The rotating head of a cable stripper needs a body that carries its levers and lets cut sleeves out. Positions are from the body's front face.

- Front: guide plates 148 mm across, with a 67.5 mm throat.
- Rear: flange at 348.5 mm, centred by a 97.92 mm spigot.
- Levers: four stations at 90 degrees, two levers each, 8 mm thick, 8 mm either side of the station's middle. They pivot at 166.5 mm, 58 mm from the axis, on 10 mm eccentric pins set from the sides. They reach through the front face into the guide plates, and back to 303 mm, and stand out beyond 72 mm radius.
- Springs: a cap over each pair of levers holds their springs. It is 48 mm across the station and 16 mm along the axis, and seats 66 mm from the axis with its middle at 232.5 mm, on two M4 screws 36 mm apart.
- A cone's 95 mm rim moves between 299 and 335 mm.
- Scrap: sleeves up to 45 x 200 mm fall out sideways while the head is parked. A stop disc closes the inside at 191.5 mm.
- Loads: 1724 N forward, 21 N m; 1000 rpm, started and stopped for every cut.
- Scrap guides lie 96 mm from the axis.
- 150 a year.

The head starts and stops for every cut, so inertia matters: 6061 has a third of steel's density. The body is turned from tube, 144 mm across with a 95.25 mm bore, then milled and balanced.

Four slots, 24.2 mm wide, hold the lever pairs. Between them are four scrap windows, 50 x 204 mm, so a 45 mm sleeve has 5 mm to spare. Only 177 mm of a window lies ahead of the stop disc; a 200 mm sleeve must tip out, which has to be tested. Between slots and windows eight ribs remain, about 19 mm wide at the outside.

The front ring is 14.5 mm long and opens inside at 30 degrees, so that sleeves slide off it. Over the levers' front ends it continues as bridges 3.5 to 4.5 mm thick, which keep it closed.

At the rear the bore is opened to 98 mm for a length of 70 mm. This centres the flange and gives the cone's rim 1.5 mm of air; the tube's own bore would leave 0.1 mm.

CAD program (build123d, mm):

```python
"""Head body. z runs to the rear; the body's front face lies at z = 31.5."""

import math
from build123d import *

PITCH = {3: 0.5, 4: 0.7, 5: 0.8, 6: 1, 8: 1.25, 10: 1.5}
LEAD_IN = 0.4
PRESSED = {d: round(d - 0.03, 2) for d in (6, 8, 10)}  # reamed holes that grip an m6 pin
RAMP_ANGLE = 30
RAMP_S = 47
RAMP_LAND = 3
BODY_S0 = 31.5
BODY_S1 = 380
BODY_D, BODY_TUBE_BORE, BODY_BORE, BODY_BORE_L = 144, 95.25, 98, 70
SCRAP_W, SCRAP_S0, SCRAP_S1, SCRAP_R, LEVER_SLOT_S1 = 50, 46, 250, 6.35, 342
SCRAP_LIP, RIDGE_R = 31.2, 8  # a cutter passes the rim of a scrap window so far from the levers' middle
FACE_CIRCLE, BODY_CIRCLE, FACE_DOWEL_ANGLE = 122, 121, 29
LEVER_T = 8
LEVER_OFFSET = 8
PIVOT_R = 58
PIVOT_S = 198
ECCENTRIC_D = 10
ECCENTRIC_THROW = 0.25
ECCENTRIC_END = 20
ECCENTRIC_SPOT = 13
ECCENTRIC_LOCK = 16
ECCENTRIC_S = PIVOT_S + ECCENTRIC_THROW
CAP_S = 264
CAP_R = 66
CAP_W = 16
CAP_SCREW = 18
UP = (0, 0, 1)
DOWN = (0, 0, -1)
BACK = (0, 1, 0)
LEFT = (-1, 0, 0)
RIGHT = (1, 0, 0)
ON = (Align.CENTER, Align.CENTER, Align.MIN)
SIDES = (-1, 1)


def facing(at, way, x=None):
    """A place whose z axis looks along way."""
    way = Vector(way).normalized()
    x = Vector(x or (BACK if abs(way.X) > 0.9 else RIGHT))
    return Plane(at, x_dir=x - way * x.dot(way), z_dir=way).location


def circle(d, count, start=0):
    return [(d / 2 * math.cos(a), d / 2 * math.sin(a)) for a in (math.radians(start + 360 * k / count) for k in range(count))]


def outline(*corners):
    """A sketch through corners (u, v), or (u, v, radius) where they are rounded."""
    with BuildSketch() as sketch:
        Polygon(*[c[:2] for c in corners], align=None)
        for u, v, radius in (c for c in corners if len(c) > 2):
            fillet(sketch.vertices().sort_by_distance((u, v, 0))[0], radius)
    return sketch.sketch


def prism(sketch, axis, start, end, mode=Mode.ADD):
    """Extrudes a sketch along x (drawn in y, z), y (drawn in x, z) or z."""
    plane, way = {"x": (Plane.YZ.offset(start), RIGHT), "y": (Plane.XZ.offset(-start), BACK), "z": (Plane.XY.offset(start), UP)}[axis]
    extrude(plane * sketch, amount=end - start, dir=way, mode=mode)


def turned(*profile, mode=Mode.ADD):
    """Revolves a profile (radius, z) about z."""
    revolve(Plane.XZ * outline(*profile), axis=Axis.Z, mode=mode)


def rounds(points, way, d, length, mode=Mode.ADD):
    with Locations(*[facing(p, way) for p in points]):
        Cylinder(d / 2, length, align=ON, mode=mode)


def holes(points, way, d, depth):
    rounds(points, way, d, depth, Mode.SUBTRACT)


def bored(points, way, d, depth):
    """Seats, with a lead-in."""
    holes(points, way, d, depth)
    with Locations(*[facing(p, way) for p in points]):
        Cone(d / 2 + LEAD_IN, d / 2, LEAD_IN, align=ON, mode=Mode.SUBTRACT)


def tapped(points, way, m, depth, drilled=holes):
    """Blind threads, drilled three pitches deeper."""
    holes(points, way, m, depth)
    drilled(points, way, round(m - PITCH[m] + 0.01, 1), depth + 3 * PITCH[m])


def window(u0, u1, v0, v1, *radius):
    return outline((u0, v0, *radius), (u1, v0, *radius), (u1, v1, *radius), (u0, v1, *radius))


def level(points, z):
    return [(x, y, z) for x, y in points]


QUARTERS = [Rot(0, 0, 90 * k) for k in range(4)]
FACE_SCREWS, FACE_DOWELS = circle(FACE_CIRCLE, 4, 45), circle(FACE_CIRCLE, 2, FACE_DOWEL_ANGLE)
LEVER_SLOT = LEVER_OFFSET + LEVER_T / 2 + 0.1


def quartered(sketch, z0, z1):
    """Cuts the same pocket at each of the four stations."""
    with BuildSketch() as pockets:
        with PolarLocations(0, 4):
            add(sketch)
    prism(pockets.sketch, "z", z0, z1, Mode.SUBTRACT)


BRIDGE_WAY = (30, 67.5, -LEVER_SLOT, LEVER_SLOT, 2.5)
LEVER_WINDOW, SCRAP_WINDOW = (-LEVER_SLOT, LEVER_SLOT, SCRAP_S0, LEVER_SLOT_S1, 5), (-SCRAP_W / 2, SCRAP_W / 2, SCRAP_S0, SCRAP_S1, SCRAP_R)
BODY_SCREWS, BODY_THREAD, CAP_THREAD, FACE_DOWEL_DEPTH = circle(BODY_CIRCLE, 8, 22.5), 13, 10, 10
RAMP_R = BODY_TUBE_BORE / 2 + (RAMP_S - BODY_S0 - 1) * math.tan(math.radians(RAMP_ANGLE))


def scrap_window():
    """The room between two stations. It is milled from the sides of both, and a low ridge stays in each end."""
    behind_lip = window(0, BODY_D, BODY_S0, BODY_S1) - window(SCRAP_LIP, 2 * BODY_D, SCRAP_S0, SCRAP_S1, RIDGE_R)
    with BuildPart() as ridges:
        prism(behind_lip, "x", 0, BODY_D)
        prism(behind_lip, "y", 0, BODY_D, Mode.INTERSECT)
    with BuildPart() as room:
        extrude(Rot(0, 0, 45) * Plane.YZ.location * window(*SCRAP_WINDOW), amount=BODY_D / 2 + 1)
        add(ridges.part, mode=Mode.SUBTRACT)
    return room.part


with BuildPart() as body:
    rounds([(0, 0, BODY_S0)], UP, BODY_D, BODY_S1 - BODY_S0)
    holes([(0, 0, 0)], UP, BODY_TUBE_BORE, BODY_S1)
    bored([(0, 0, BODY_S1)], DOWN, BODY_BORE, BODY_BORE_L)
    turned((0, BODY_S0 + 1), (BODY_TUBE_BORE / 2, BODY_S0 + 1), (RAMP_R, RAMP_S), (RAMP_R, RAMP_S + RAMP_LAND), (0, RAMP_S + RAMP_LAND), mode=Mode.SUBTRACT)  # scrap slides off the front ring
    quartered(window(*BRIDGE_WAY), BODY_S0, SCRAP_S0 + LEVER_WINDOW[-1])  # under the front ring's bridges
    room = scrap_window()
    with PolarLocations(0, 4):
        add(room, mode=Mode.SUBTRACT)
    for turn in QUARTERS:
        out, across = turn * Plane.YZ.location, (turn * Pos(BACK)).position
        extrude(out * window(*LEVER_WINDOW), amount=BODY_D, mode=Mode.SUBTRACT)
        for s in SIDES:  # an eccentric's seat, spot face and set screw in each cheek
            for d, start in ((ECCENTRIC_D, 0), (ECCENTRIC_SPOT, ECCENTRIC_END)):
                holes([(turn * Pos(PIVOT_R, s * start, ECCENTRIC_S)).position], across * s, d, 30)
            holes([(turn * Pos(PIVOT_R, s * ECCENTRIC_LOCK, ECCENTRIC_S)).position], (turn * Pos(RIGHT)).position, 4, 20)
        with Locations(turn * Pos(CAP_R + 5, 0, CAP_S)):  # seat of the spring cap
            Box(10, 70, CAP_W + 1, mode=Mode.SUBTRACT)
        tapped([(turn * Pos(CAP_R, s * CAP_SCREW, CAP_S)).position for s in SIDES], (turn * Pos(LEFT)).position, 4, CAP_THREAD)
    holes(level(FACE_SCREWS, BODY_S0), UP, 6, SCRAP_S0 - BODY_S0)
    holes(level(FACE_DOWELS, BODY_S0), UP, PRESSED[6], FACE_DOWEL_DEPTH)
    tapped(level(BODY_SCREWS, BODY_S1), DOWN, 6, BODY_THREAD)

result = body.part
```
